- The body-side half of a toy dog's right front leg. It carries the leg's bearing and drive.
- Datum: the shoulder axis at the leg's mid-plane. X to the tail, Y up, Z towards the body. The leg splays outward by 12.5°.
- Torso: a flat wall at Z = 7.7 to 9.5 with a 13.3 mm hole.
- Lever: a cup of 13.2 mm bore with its floor at Z = 18.8. On it stand six radial teeth, 0.9 mm high, between radii 3.2 and 5.7 mm, with 60° flanks, one at -11.5°. A 4 mm post rises from its centre.
- A spring, 6.3 mm across, is held by a screw head at Z = 9.8 and must press the leg onto the teeth. Its fitted length is 6.8 mm.
- Outer half: carries the sole and follows this half's outline. Its 9.5 mm tube reaches Z = 3.8. Its 4.3 mm screw bosses end at (-29, -62, -13.7) and (-4.5, -13, -0.9); 2.2 mm screws with 4.2 mm heads come from the body side.
- A forced leg clicks round at 0.35 N m.
- 200,000 a year.

This half joins a thin visible shell to a bearing, so I make both in one ABS moulding that draws along the shoulder axis.

A spigot, 12.9 mm across, runs through the torso wall into the lever's cup. Its end has six notches for the teeth. At 0.35 N m each takes 0.35/0.00445/6 = 13 N, about 6 MPa on its flank. The spigot is hollow. A floor 2.2 mm thick gives the spring its seat at Z = 16.6, and a 4.45 mm hole lets the post through.

A side knock on the foot tries to tear the spigot out of the 1.6 mm shell. So the spigot runs on into the leg as a tube, and six ribs, 1.1 mm thick, spread the load into the walls. The outer half's tube plugs 2.4 mm deep into it, so both halves share the load.

The two screws sit in wells of 4.8 mm bore over floors of 1.5 mm. Each has a shallow seat that centres the other half's boss.

CAD program (CadQuery, mm):

```python
"""Right front inner. Drawn as the left leg's half, with Z away from the body; the mirror at the end turns Z towards the body."""

import math
import cadquery as cq

FRONT_RAKE = 13.5  # the legs' mean swing, forward
DRAFT = 0.7  # degrees
GROOVE_W = 0.8
CLEAR = 2.4
BOSS_D, WELL_D, WELL_BORE, WELL_FLOOR = 4.3, 7.4, 4.8, 1.5
FRONT_LEG = ((-76, 15.8, -45, -8.5, -19.5, 4.2, 2.1), (-67, 15, -43, -7.5, -20, 3.7, 2.1), (-53, 10.7, -35, -5, -18.5, 2.8, 2.2),
             (-37, 7.2, -26.5, -1, -13.5, 2.4, 2.3), (-20, 6.8, -21, 8.5, -6, 2.4, 2.4), (0, 6.5, -17.5, 17.5, 0, 2.5, 2.5),
             (10, 5.2, -13.5, 13.5, 0, 2.3, 2.3), (16.5, 0, 0, 0, 0, 2.2, 2.2))
LEG_WALL = 1.6
FRONT = dict(rows=FRONT_LEG, x=39, splay=12.5, screws=((-29, -62, 0), (-4.5, -13, 2)))
FRONT_LINES = (-32, -38.5, -56)
FRONT_PANEL_X = -13
SPIGOT_D = 13
SPIGOT_FLOOR = 2.2
HUB_POST = 4
HUB_TEETH = (3.2, 5.7)
TIE_D, TIE, LEG_RIB = 9.6, (-3.8, -1.4), (34, 1.1)  # the outer half plugs into the spigot's tube: from, to
LEG_SPRING_D = 6.3
CRANK_WAY = -25
LEVER_T = 2
LEVER_X = 18.2
FACE_TEETH = 6
TOOTH_H = 0.9
FRONT["key"] = CRANK_WAY + FRONT_RAKE  # where its lever points, seen from the leg
FRONT["arm"] = LEVER_X


def sin(a):
    return math.sin(math.radians(a))


def cos(a):
    return math.cos(math.radians(a))


def curve(ts, values, level=(False, False)):
    """A cubic spline through the values; level: it starts or ends without slope."""
    h = [b - a for a, b in zip(ts, ts[1:])]
    rate = [(b - a) / s for a, b, s in zip(values, values[1:], h)]
    m = [0.0] * len(ts)
    for _ in range(25):
        m[0] = 0 if level[0] else (3 * rate[0] - m[1]) / 2
        m[-1] = 0 if level[1] else (3 * rate[-1] - m[-2]) / 2
        for i in range(1, len(h)):
            m[i] = (h[i] * (3 * rate[i - 1] - m[i - 1]) + h[i - 1] * (3 * rate[i] - m[i + 1])) / (2 * (h[i - 1] + h[i]))

    def value(t):
        i = min(max(sum(u <= t for u in ts) - 1, 0), len(h) - 1)
        f = (t - ts[i]) / h[i]
        return values[i] + (values[i + 1] - values[i]) * f * f * (3 - 2 * f) + h[i] * f * (1 - f) * (m[i] * (1 - f) - m[i + 1] * f)

    return value


def skin(rows, inset=0, count=30, around=24):
    """A smooth solid along Y through the rows, X across and Z high; inset moves its surface inward. A row without width is a dome's tip."""
    ts = [0]
    for a, b in zip(rows, rows[1:]):
        ts.append(ts[-1] + math.hypot(b[0] - a[0], max(abs(b[1] - a[1]), abs(b[3] - b[2] - a[3] + a[2]) / 2)))
    tips = rows[0][1] == 0, rows[-1][1] == 0
    place, widest, full_above, full_below = (curve(ts, [r[k] for r in rows], tips) for k in (0, 4, 5, 6))
    half, above, below = (curve(ts, v) for v in zip(*((r[1], r[3] - r[4], r[4] - r[2]) for r in rows)))

    def point(t, a):
        n, high = (full_above(t), above(t)) if cos(a) < 0 else (full_below(t), below(t))
        r = (abs(sin(a)) ** n + abs(cos(a)) ** n) ** (-1 / n)
        return cq.Vector(half(t) * r * sin(a), place(t), widest(t) - high * r * cos(a))

    def inward(t, a):
        return (point(t + 0.01, a) - point(t - 0.01, a)).cross(point(t, a - 0.5) - point(t, a + 0.5)).normalized()

    first, last, sections = 0.7 * tips[0], ts[-1] - 0.7 * tips[1], []
    for i in range(count):
        t = first + (last - first) * i / (count - 1)
        ring = [point(t, 360 * k / around) + inward(t, 360 * k / around) * inset for k in range(around)]
        if i in (0, count - 1):
            level = sum(q.y for q in ring) / around
            ring = [cq.Vector(p.x, level, p.z) for p in ring]
        edge = cq.Edge.makeSpline(ring, periodic=True, parameters=list(range(around + 1)))
        sections.append(cq.Wire.assembleEdges([edge]))
    return cq.Workplane(obj=cq.Solid.makeLoft(sections))


def stud(at, root, tip, d, draft=DRAFT):
    """A round boss, pin or hole along Z, d across at its tip and wider toward its root."""
    length = abs(tip - root)
    start, way = cq.Vector(*at, root), cq.Vector(0, 0, math.copysign(1, tip - root))
    if not draft:
        return cq.Workplane(obj=cq.Solid.makeCylinder(d / 2, length, start, way))
    return cq.Workplane(obj=cq.Solid.makeCone(d / 2 + length * sin(draft), d / 2, length, start, way))


def splayed(body):
    return body.rotate((0, 0, 0), (1, 0, 0), -FRONT["splay"])


def leg(inset=0):
    return splayed(skin(FRONT["rows"], inset).rotate((0, 0, 0), (0, 1, 0), 90))


def outer_zone():
    """What belongs to the outer half: all outside the mid-plane, and the whole sole."""
    sole = FRONT["rows"][0][0] + LEG_WALL
    return splayed(
        cq.Workplane("YZ", origin=(-80, 0, 0))
        .polyline([(60, 0), (60, 40), (-90, 40), (-90, -40), (sole, -40), (sole, 0)])
        .close()
        .extrude(160)
    )


def leg_screws():
    """Each screw's place, and the Z at which the halves' bosses meet."""
    return [((x, y), -y * sin(FRONT["splay"]) / cos(FRONT["splay"]) - sunk) for x, y, sunk in FRONT["screws"]]


def leg_lines(depth):
    """The grooves round a leg."""
    knee, top, low = FRONT_LINES
    panel = (
        cq.Workplane("XY", origin=(0, 0, -25))
        .polyline([(-60, top + 2), (FRONT_PANEL_X + 5, top - 2), (FRONT_PANEL_X, low), (-60, low)])
        .close()
        .extrude(50)
        .edges("|Z and (not <X)")
        .fillet(2.5)
        .faces("|Z")
        .shell(-GROOVE_W)
    )
    lines = panel.union(cq.Workplane("XY", origin=(-20, knee, 0)).box(70, GROOVE_W, 50))
    return splayed(lines).cut(leg(depth))


def leg_ribs():
    """They spread a side load from the spigot's tube into the walls; one runs through the upper screw's well."""
    long, thick = LEG_RIB
    start, root, tip = SPIGOT_D / 2 - 1, -12, TIE[1] - 0.1
    wider = 2 * (tip - root) * sin(DRAFT)
    web = (
        cq.Workplane("XY", origin=((start + long) / 2, 0, root))
        .rect(long - start + wider, thick + wider)
        .workplane(offset=tip - root)
        .rect(long - start, thick)
        .loft(ruled=True)
    )
    x, y, _ = FRONT["screws"][1]
    first = math.degrees(math.atan2(y, x))
    return [web.rotate((0, 0, 0), (0, 0, 1), first + 60 * k) for k in range(6)]


def hub_teeth(z, grow=0.03):
    """They stand on a lever's floor and drive its leg, which clicks over their 60 degree flanks at 0.35 N m."""
    inner, outer = HUB_TEETH[0] - 4 * grow, HUB_TEETH[1] + 4 * grow
    tooth = (
        cq.Workplane("YZ", origin=(inner, 0, z))
        .polyline([(-1.05, -0.3), (-0.35, TOOTH_H), (0.35, TOOTH_H), (1.05, -0.3)])
        .close()
        .offset2D(grow, "intersection")
        .extrude(outer - inner)
    )
    return [tooth.rotate((0, 0, 0), (0, 0, 1), FRONT["key"] + 360 * k / FACE_TEETH) for k in range(FACE_TEETH)]


# Z of the spigot's toothed end and of the spring's seat in it
end = FRONT["arm"] + LEVER_T - FRONT["x"]
seat = end + SPIGOT_FLOOR

half = (
    leg()
    .cut(outer_zone())
    .union(stud((0, 0), -2, end, SPIGOT_D - 0.1))
    .cut(leg(LEG_WALL))
)

core = leg(0.9)
half = half.union(stud((0, 0), -12, TIE[1], SPIGOT_D - 0.3).intersect(core))
outside = splayed(cq.Workplane("XY", origin=(0, 0, -0.2)).box(400, 400, 50.2, centered=(True, True, False)))
for web in leg_ribs():
    half = half.union(web.intersect(core).cut(outside))
for at, z in leg_screws():
    half = half.union(stud(at, z - 25, z + 0.8, WELL_D).intersect(core))

for at, z in leg_screws():  # a seat for the other half's boss, the screw's hole and its well
    half = (
        half.cut(stud(at, z + 1, z, BOSS_D + 0.15, 0))
        .cut(stud(at, z, z - 3, CLEAR, 0))
        .cut(stud(at, z - 25, z - WELL_FLOOR, WELL_BORE))
    )

half = (
    half.cut(stud((0, 0), 0, seat, LEG_SPRING_D + 0.7))
    .cut(stud((0, 0), 0, TIE[0] - 0.2, TIE_D + 0.05, 0))
    .cut(stud((0, 0), 0, end - 1, HUB_POST + 0.45, 0))
    .cut(leg_lines(0.22))
)
for notch in hub_teeth(end):
    half = half.cut(notch)

result = half.mirror("XY")
```
